One of these closes each end of a toy vehicle's deck and holds the 4.4 mm pin, 4.4 mm long with its end rounded to 1.2 mm, on an axle housing's nose; at the front the housing rolls 13° each way on it, at the tail it stands still. Measured from the pin's axis and the plane of the deck's end, the deck is 57.2 mm wide, its skirt's lower edge lies 17.8 mm up and its top 23.6 mm up, with screw bosses for 2.6 mm tapping screws 22.3 mm to each side and 5 mm in, and slots 2.1 mm wide in the skirt 18 mm to each side. At the nose, bumper blocks stand 2.3 mm in front of the deck's end from 14.1 mm out, their links to the deck start 26.6 mm out, and the housing's case begins 1.8 mm in; at the tail the deck's legs begin 10.6 mm in, from 18.4 mm out. At the tail a switch's slider, up to 9 mm in and 16.1 mm to each side, and its terminals, 9.4 to 11.7 mm in and up to 14.1 mm to each side, must be kept from dropping out, and the slider's arm passes out just above the deck's top; the pin bears about 8 N, and 40,000 are needed a year.

The pin hangs well below the deck, so the part is an angle: a 2 mm upright plate, recessed to 1.3 mm between the shelf and the dome, that carries the hole, and a shelf 2.3 mm thick that screws up under the skirt. Moulded in ABS, it gives bearing, shelf and keys in one piece.

Round the hole the plate swells into a dome 4 mm high, which gives the pin a hole nearly as long as itself. Less the hole's 0.3 mm lead-in and the pin's rounded end, they bear on 2.9 mm. At 8 N that is 8 / (4.4 × 2.9) = 0.6 MPa. The hole is 4.75 mm behind its lead-in, loose enough to roll freely. A rim behind the plate's rounded lower part stiffens it.

Two keys, 2 mm wide and 2.5 mm high, enter the skirt's slots and set the hole's position, so the screws only clamp. Each key starts 0.2 mm down inside the shelf, because its 3° draft also tilts its underside: started on the shelf's top, it would lift up to 0.08 mm off it, a slit too thin for any steel. The shelf runs 9.8 mm in at its sides and 11.4 mm in its middle, where it lies under the slider and the terminals. The plate stops level with the deck's top so that the slider's arm can pass. The mould needs a slide for the shelf's top and its screw holes.

The part in build123d (millimetres):

```python
"""End plate; x across, y up from the pin's axis, z outward from the plate's back, which stands 0.1 mm off the deck's end."""

import math
from build123d import *

WALL, THIN = 1.6, 1.3
DRAFT, FINE = 1, 0.6  # degrees: walls; ribs, bores and seats
LEAD_IN = 0.3
SCREW_CLEAR = 2.9
AXLE_Z = 37.8
DECK_Z = 61.4
NOSE_PIN = 4.4
SKIRT_Z = -5.8
PLATE_SCREW = (5.1, 22.3)
PLATE_T, PLATE_HALF, PLATE_R, PLATE_NECK, PLATE_RIM, PLATE_PANEL, DOME_D, DOME_Z = 2, 26.2, 10.8, 14.5, 1.4, 0.7, 20.6, 4
SHELF_Y, SHELF_T, SHELF_L, FLAP_X, FLAP_H = DECK_Z + SKIRT_Z - AXLE_Z, 2.3, 9.8, (15.2, 25), 2.4
SHELF_MID = 11.4  # at the tail the shelf keeps the slider and its terminals in
PLATE_KEY, PLATE_KEY_W, PLATE_KEY_H = 18, 2, 2.5  # two keys place each plate in the deck's skirt
SIDES = (1, -1)
CUT = Mode.SUBTRACT


def slope(length, degrees):
    return length * math.tan(math.radians(degrees))


def outline(points, radius=0):
    """A polygon; a point's third number is its own corner radius."""
    turning = sum(a[0] * b[1] - a[1] * b[0] for a, b in zip(points, [*points[1:], points[0]]))
    with BuildSketch() as sketch:
        Polygon(*[p[:2] for p in (points if turning > 0 else points[::-1])], align=None)
        for x, y, *own in points:
            if r := (own or [radius])[0]:
                fillet(sketch.vertices().sort_by_distance((x, y, 0))[0], r)
    return sketch.sketch


def about_y(half):
    return [*half, *[(-x, y, *r) for x, y, *r in half[::-1] if x]]


def rect(x0, x1, y0, y1, radius=0):
    return outline([(x0, y0), (x1, y0), (x1, y1), (x0, y1)], radius)


def disc(diameter, x=0, y=0):
    with BuildSketch() as sketch:
        with Locations((x, y)):
            Circle(diameter / 2)
    return sketch.sketch


def grown(shape, amount, kind=Kind.ARC):
    with BuildSketch() as sketch:
        add(shape)
        offset(amount=amount, kind=kind)
    return sketch.sketch


def prism(shape, start, end, draft=DRAFT, mode=Mode.ADD, edge=0, plane=Plane.XY):
    """Extrudes a sketch from start to end along the plane's normal; it narrows by the draft, and its far edge is rounded."""
    base, way = plane.offset(start), plane.z_dir * math.copysign(1, end - start)
    solids = []
    for face in (base * shape).faces():
        solid = Solid.extrude(face, way * abs(end - start))
        if draft:
            walls = [f for f in solid.faces() if abs(f.normal_at().dot(way)) < 0.5]
            solid = solid.draft(walls, Plane(base.origin, z_dir=way), draft)
        if edge:
            solid = solid.fillet(edge, solid.faces().sort_by(Axis(base.origin, way))[-1].edges())
        solids.append(solid)
    return Part(solids) if mode == Mode.PRIVATE else add(solids, mode=mode)


def across(shape, y0, y1, mode=Mode.ADD):
    """A side view (x, z), extruded from y0 to y1."""
    return prism(shape, -y0, -y1, 0, mode, plane=Plane.XZ)


def along(shape, x0, x1, mode=Mode.ADD, lean=0):
    """An end view (y, z), extruded from x0 to x1; leaning toward +x, a wall has draft on both faces."""
    return prism(shape, 0, x1 - x0, 0, mode, plane=Plane((x0, 0, 0), (0, 1, 0), (1, 0, -slope(1, lean))))


def turned(profile, plane=Plane.XY, mode=Mode.ADD):
    """Revolves (radius, height) points about the plane's normal."""
    return revolve(plane * (Plane.XZ * outline(profile)), Axis(plane.origin, plane.z_dir), mode=mode)


def bore(diameter, mouth, end, x=0, y=0, draft=FINE):
    """A cored hole with a lead-in at its mouth."""
    way, r = math.copysign(1, end - mouth), diameter / 2
    turned([(0, mouth), (r + LEAD_IN, mouth), (r, mouth + way * LEAD_IN), (r - slope(abs(end - mouth), draft), end), (0, end)], Plane((x, y, 0)), CUT)


def shield():
    """The round end, and its two tangents up to the shelf."""
    top = SHELF_Y - SHELF_T
    half_angle = math.atan2(PLATE_NECK, top) - math.asin(PLATE_R / math.hypot(PLATE_NECK, top))
    return outline(about_y([(0, -PLATE_R / math.sin(half_angle), PLATE_R), (PLATE_NECK + math.tan(half_angle), top + 1)]))


low, top = SHELF_Y - SHELF_T, DECK_Z - AXLE_Z
panel = grown(shield(), -PLATE_RIM) & rect(-PLATE_HALF, PLATE_HALF, -PLATE_R, low)
with BuildPart() as plate:
    prism(shield() + rect(-PLATE_HALF, PLATE_HALF, low, top), 0, PLATE_T, 0)
    prism(shield() - grown(shield(), -THIN), 0, -THIN, 0)
    prism(panel & rect(-PLATE_HALF, PLATE_HALF, 0, top), PLATE_T, PLATE_T - PLATE_PANEL, 0, CUT)
    turned([(0, 1), (DOME_D / 2, 1), (DOME_D / 2, PLATE_T), (NOSE_PIN / 2 + 1.3, DOME_Z, 3), (0, DOME_Z)])
    turned([(NOSE_PIN / 2 + WALL, 0), (NOSE_PIN / 2 + WALL + 0.1, DOME_Z - 1.8), (DOME_D / 2 - 1.5, 0.6), (DOME_D / 2 - 1.5, 0)], mode=CUT)
    bore(NOSE_PIN + 0.35, 0, DOME_Z)
    # The shelf under the deck's end, with a screw ear and a flap on each side
    fall = slope(SHELF_L, FINE)
    along(outline([(low, 0), (low + slope(SHELF_MID, FINE), -SHELF_MID), (SHELF_Y, -SHELF_MID), (SHELF_Y, 0)]), -FLAP_X[0], FLAP_X[0])
    for side in SIDES:
        along(outline([(low, 0), (low - fall, -SHELF_L), (SHELF_Y, -SHELF_L), (SHELF_Y, 0)]), side * FLAP_X[0], side * PLATE_HALF)
        prism(rect(side * FLAP_X[0], side * FLAP_X[1], low - FLAP_H, low), -SHELF_L, THIN - SHELF_L, 0)
        across(disc(SCREW_CLEAR, side * PLATE_SCREW[1], -PLATE_SCREW[0]), low - 1, SHELF_Y, CUT)
        x, half = side * PLATE_KEY, PLATE_KEY_W / 2
        # A key starts inside the shelf, since its draft lifts its underside too
        key = [(x - half, SHELF_Y - 0.2), (x + half, SHELF_Y - 0.2), (x + half, SHELF_Y + PLATE_KEY_H - 1), (x + half - 0.5, SHELF_Y + PLATE_KEY_H),
            (x - half + 0.5, SHELF_Y + PLATE_KEY_H), (x - half, SHELF_Y + PLATE_KEY_H - 1)]
        prism(outline(key), 0, -WALL, 3)

result = plate.part
```
